Please design the pipe that carries a drone's spray nozzle below its folding head. The head's lower face is the datum. The nozzle body's upper face lies 64 below it, on the same axis.

Both faces have a G1/4 female thread that takes 9 mm of the pipe, sealed with PTFE tape. The nozzle body is plastic and weighs about 65 g with its tips and caps. The pipe passes 2.5 L/min of crop chemical at 3.5 bar, and it is also what holds the nozzle up, so it must be stiff enough not to wag. It hangs in the open under a rotor, in sun and spray. Contractors will replace it themselves when a branch catches it. The yearly number is 600.

The pipe is both plumbing and strut, so it is one stiff piece: ground bar of black, UV-stabilised acetal, drilled through and threaded at each end. Acetal withstands the liquid, and a broken one is cheap to replace. The bar must be the black grade, because natural acetal turns brittle in the sun.

The length follows from the faces: 64 + 2 x 9 = 82. The bar is 14 across, just over the thread's 13.16, so little has to be turned away. Each end is turned down for 13 mm and threaded for 10.5. The full diameter therefore stays 4 mm clear of the mating face, and the taped thread can be tightened until it seals.

The bore is 7, which carries the flow at about 1.1 m/s. At the thread's root 2.2 mm of wall remains, and 3.5 bar stresses it to 0.8 MPa at the bore. The thickness is there for stiffness and for the thread. Both ends are alike, so it can't be fitted the wrong way round.

CAD program (CadQuery, mm):

```python
"""Drop rod. The origin is the middle of its lower end, z up; the head's lower face, the brief's datum, lies at z = 73.

HEAD_END and VALVE_Z are heights from the pivot on which the head folds, NOZZLE_TOP from the valve's axis in the nozzle body.
"""

import cadquery as cq

G14 = (13.16, 1.337)
HEAD_END = -44
VALVE_Z = -142
ROD_D = 14
ROD_BORE = 7
ROD_END = 13
ROD_ENGAGED = 9
NOZZLE_TOP = 34

ROD_FOOT = VALVE_Z + NOZZLE_TOP - ROD_ENGAGED
ROD_L = HEAD_END + ROD_ENGAGED - ROD_FOOT
ROD_PROFILE = [(G14[0] / 2 - 0.9, 0), (G14[0] / 2, 0.9), (G14[0] / 2, ROD_END), (ROD_D / 2, ROD_END + 0.5)]  # one end
points = [(ROD_BORE / 2, 0), *ROD_PROFILE, *((r, ROD_L - z) for r, z in ROD_PROFILE[::-1]), (ROD_BORE / 2, ROD_L)]

result = cq.Workplane("XZ").polyline(points).close().revolve(360, (0, 0, 0), (0, 1, 0))
```
